- Covers the belt drive on top of a lift tower, against fingers and splashes. 300 a year.
- Datum: the head plate's front edge, its underside, mid-width.
- Head plate: 10 mm thick, 116.7 deep; 82 wide in front, 94 wide from 25 mm back. M3 threads in both flanks, 68 back and 5 up.
- Pulleys reach 31 mm up.
- The joint under the head plate should be covered on the flanks. The tower below is 94 wide there.
- On each flank a screw head reaches up to 14 below the datum, 68 back; jaws move in front of 23 back.
- Behind: a plate 120.1 back, up to 26 high.
- In front: the swing head's back plate runs up and down, 4.9 in front of the datum, past the cap's whole height.
- On every second tower a shield runs along both flanks, 51 from mid-width and up to 56 high.
- A cable chain arches over every tower. Its inner side is 9.9 in front of the datum and 124 behind it, and leaves 65 mm of height.
- Tooling money: one simple two-part tool at most.

A cover in this shape, 300 times a year, justifies one simple mould. ABS is tough enough for knocks and needs no paint.

The walls are 2.5 mm thick and follow the head plate with 0.4 mm of play. All sides have 1 degree of draft, so the cap leaves the core. Outside it measures 99.8 x 122.5 mm at the rim, which leaves 0.5 mm to the plate behind, 2 to the moving plate in front and more than 4 to the chain. The skirts' lower edges clear the shield by 0.9 mm. The cap rises 52 mm, well over the pulleys.

Two skirts reach 11 mm down the flanks and hide the joint, ending 3 mm above the screw heads. They start 32 mm back, behind the jaws. Their ends slant, so the mould can part along rim and skirts without side cores.

The two M3 countersinks would have needed side cores too. They are drilled afterwards in a jig.

The part in CadQuery (millimetres):

```python
"""Tower cap; the brief's datum lies at y = 55.9, z = 11."""

import math
import cadquery as cq

CLEARANCE = {2: 2.4, 3: 3.4, 4: 4.5, 5: 5.5, 6: 6.6}  # ISO 273 medium

HEAD_PLATE_T = 10
FRONT_X = 43
FRONT_Y = (54, 68.5)
BODY_X = 47
BODY_Y = (80, 176)
RIB_Y = 124
CAP_H, CAP_WALL, CAP_PLAY, CAP_DRAFT, CAP_BACK = 52, 2.5, 0.4, 1, BODY_Y[1] - 0.5
SKIRT_H, SKIRT_Y, SKIRT_SLANT = 11, (88, 168), (14, 2)  # the cap's flanks reach down over the body


def countersunk(body, plane, m, depth):
    """For ISO 10642 heads."""
    return (
        body.copyWorkplane(cq.Workplane(plane))
        .pushPoints([(0, 0)])
        .cskHole(CLEARANCE[m], 2.24 * m, 90, depth=depth)
    )


def tower_outline(inset, flare, back):
    """Round front and body together; flare widens the body alone."""
    front, body = FRONT_X - inset, BODY_X - inset + flare
    radius = max(5 - inset, 2.5)
    right = [
        (front, FRONT_Y[0] + inset),
        (front, BODY_Y[0] - 10 + inset / 2),
        (body, BODY_Y[0] + inset / 2),
        (body, back),
    ]
    left = [(-x, y) for x, y in reversed(right)]
    return (
        cq.Sketch()
        .polygon([*right, *left, right[0]])
        .vertices(">>Y[1]").fillet(8).reset()
        .vertices(">>Y[-2]").fillet(5).reset()
        .vertices("<Y").fillet(radius).reset()
        .vertices(">Y").fillet(radius).reset()
    )


HEAD_PLATE_INSET, CAP_X = CAP_WALL + CAP_PLAY - 1, BODY_X + CAP_PLAY + CAP_WALL


def under_cap_rim(width):
    """All that lies under the cap's rim, in front of its skirts and behind them."""
    rim = cq.Workplane("XY")
    for end, y, slant in ((0, SKIRT_Y[0], SKIRT_SLANT[0]), (2 * CAP_BACK, SKIRT_Y[1], -SKIRT_SLANT[1])):
        rim = rim.add(
            cq.Workplane("YZ", origin=(-width / 2, 0, 0))
            .polyline([(end, 0), (y + slant, 0), (y, SKIRT_H), (end, SKIRT_H)])
            .close()
            .extrude(width)
            .edges(cq.selectors.NearestToPointSelector((0, y, SKIRT_H)))
            .fillet(1)
        )
    return rim.combine()


def cup(wall, edge):
    inset = wall - SKIRT_H * math.tan(math.radians(CAP_DRAFT))
    return (
        cq.Workplane("XY")
        .placeSketch(tower_outline(inset - 1, HEAD_PLATE_INSET, CAP_BACK - inset))
        .extrude(SKIRT_H + CAP_H - wall, taper=CAP_DRAFT)
        .faces(">Z")
        .edges()
        .fillet(edge)
    )


# z = 0 is the lower edge of the cap's two skirts
result = cup(0, 4.5).cut(under_cap_rim(3 * CAP_X)).cut(cup(CAP_WALL, 2))

for way in (-1, 1):
    side = cq.Plane(
        origin=(way * CAP_X, RIB_Y, SKIRT_H + HEAD_PLATE_T / 2),
        xDir=(0, 1, 0),
        normal=(way, 0, 0),
    )
    result = countersunk(result, side, 3, CAP_WALL + 1)
```
